Eighteen sealed cobalt capsules, 6.7 mm in diameter and 21 mm long with a coned nose, have to be carried into a radiosurgery machine and held there for years, each aimed at one focus. Their carrier is pushed by a rod, through a guide, into a ground channel 33 mm deep, 38 mm wide and 600 mm long; loose plugs, 135 mm at each end, fill what length is left, and a screw presses the whole row against the channel's closed far end. The channel's inner face is 531 mm from the focus. Beam bores leave it in two rows, 1.25° to each side of the middle. Each row has nine bores, 3.5° apart, and the rows are offset by 1.75°, so the fan reaches 14.9° each way. The licensed supplier loads the capsules by remote handling. One per machine, 12 a year.

Aim and a free slide are what this bar must give.

It is C45, sawn from stock, milled square to length, drilled, then ground to 32.9 × 37.9 mm, which leaves 0.05 mm on each side in the channel. At the outer face the last sources sit 150 mm from the middle, so 330 mm of length leaves sound metal past them. The end that goes in first rests on its plug and so places the sources along the channel; the seats are set out from that end.

Each of the eighteen seats is drilled along its own beam from the outer face. A 6.8 mm bore ends in a cone on which the capsule's nose rests, and a 4.5 mm window runs on to the inner face. The capsule can't fall through, and none of the bar's steel lies in the beam. An M8 thread at the mouth takes a short set screw that shuts the capsule in, sunk below the face so that it can't scrape the channel.

Both ends have 3 mm chamfers as a lead-in, and the long edges are broken by 1 mm. An M8 thread in one end takes the loading rod.

CAD program (build123d, mm):

```python
"""Source body."""

import math
from functools import cache
from build123d import *

def polar(r, angle):
    return r * math.cos(math.radians(angle)), r * math.sin(math.radians(angle))


def row(middle, pitch, count):
    return [middle + (k - (count - 1) / 2) * pitch for k in range(count)]


ROW_ANGLE, FAN_PITCH = 1.25, 3.5
FAN = [(side * ROW_ANGLE, a) for side in (1, -1) for a in row(side * FAN_PITCH / 4, FAN_PITCH, 9)]
SOURCE_IN, SOURCE_OUT, SOURCE_HALF, SOURCE_END, SOURCE_PLAY = 531, 564, 19, 165, 0.05
DRAWER_MID = ((SOURCE_IN + SOURCE_OUT) / 2, 0)
DRAWER_NOSE = 3
DRAWER_EDGE = 1
SEAT_D = 6.8
SOURCE_SEAT = 30
WINDOW_D = 4.5
PLUG_D = 8
PLUG_THREAD = 12
PITCH = {3: 0.5, 4: 0.7, 5: 0.8, 6: 1, 8: 1.25, 10: 1.5, 12: 1.75, 16: 2, 20: 2.5}
DRILL_POINT = math.tan(math.radians(31))
UP = (0, 0, 1)
DOWN = (0, 0, -1)


def facing(spots, z, way):
    """Places on the spots (at height z, if they have none), looking along way."""
    return [Location(Plane((*p, z)[:3], z_dir=way)) for p in spots]


@cache
def bit(*steps, point=False):
    """The room that a stepped hole takes below z = 0: (diameter, depth) pairs."""
    outline = [(0, 0, 0), *[(d / 2, 0, -z) for d, z in steps]]
    d, z = steps[-1]
    outline.append((0, 0, -z - point * d / 2 * DRILL_POINT))
    return Solid.revolve(Face(Wire.make_polygon(outline)), 360, Axis.Z)


def sink(tool, spots, z, way):
    with Locations(*facing(spots, z, way)):
        add(tool, mode=Mode.SUBTRACT)


def drill(spots, z, d, depth=None, way=UP, blind=False):
    """Plain holes from the face at z; without a depth, down to z = 0."""
    sink(bit((d, 0), (d, depth or z), point=blind), spots, z, way)


def tap(spots, z, d, depth=None, way=UP):
    """Tapped holes, blind with their core hole; without a depth, through to z = 0."""
    if depth:
        core, end = round(d - PITCH[d] + 0.01, 1), depth + math.ceil(2 * PITCH[d])
        sink(bit((d, 0), (d, depth), (core, depth), (core, end), point=True), spots, z, way)
    else:
        drill(spots, z, d)


def span(x0, x1, y0, y1, radius=0, mode=Mode.ADD):
    """A rectangle between its edges."""
    with Locations(((x0 + x1) / 2, (y0 + y1) / 2)):
        if radius:
            RectangleRounded(abs(x1 - x0), abs(y1 - y0), radius, mode=mode)
        else:
            Rectangle(abs(x1 - x0), abs(y1 - y0), mode=mode)


def ray(turn, fan):
    """Direction from the focus to a source."""
    return Vector(*polar(math.cos(math.radians(fan)), turn), math.sin(math.radians(fan)))


def on_face(way, u):
    return way * (u / way.X)


def beam_places(u, angle=0):
    """Where the beams leave the face at u, looking toward the sources; the whole set is turned by angle."""
    return [Rot(0, 0, angle) * Location(Plane(on_face(ray(*beam), u), z_dir=ray(*beam))) for beam in FAN]


def along_beams(tool, u, angle=0):
    """Takes the tool out along each beam, from the face at u."""
    with Locations(*beam_places(u, angle)):
        add(tool, mode=Mode.SUBTRACT)


def drawer_section(play=0):
    span(SOURCE_IN + play, SOURCE_OUT - play, play - SOURCE_HALF, SOURCE_HALF - play)


def drawer_bar(z0, z1):
    """A bar that slides in the channel, with its long edges broken and a lead-in at each end."""
    with BuildPart() as bar:
        with BuildSketch(Plane.XY.offset(z0)):
            drawer_section(SOURCE_PLAY)
        extrude(amount=z1 - z0)
        chamfer(bar.edges().filter_by(Axis.Z, reverse=True), DRAWER_NOSE)
        with BuildSketch(Plane.XY.offset(z0)) as section:
            drawer_section(SOURCE_PLAY)
            chamfer(section.vertices(), DRAWER_EDGE)
        extrude(amount=z1 - z0, mode=Mode.INTERSECT)
    return bar.part


SEAT_CONE = (SEAT_D - WINDOW_D) / 2 * DRILL_POINT


@cache
def make_source_body():
    """The drawer that the licensed supplier loads: eighteen seats in two staggered rows, each aimed at the focus."""
    seat = bit((PLUG_D, -8), (PLUG_D, PLUG_THREAD), (SEAT_D, PLUG_THREAD), (SEAT_D, SOURCE_SEAT), (WINDOW_D, SOURCE_SEAT + SEAT_CONE), (WINDOW_D, 50))
    with BuildPart() as body:
        add(drawer_bar(-SOURCE_END, SOURCE_END))
        along_beams(seat, SOURCE_OUT)
        tap([DRAWER_MID], -SOURCE_END, 8, 12, DOWN)  # for the loading rod
    return body.part


result = make_source_body()
```
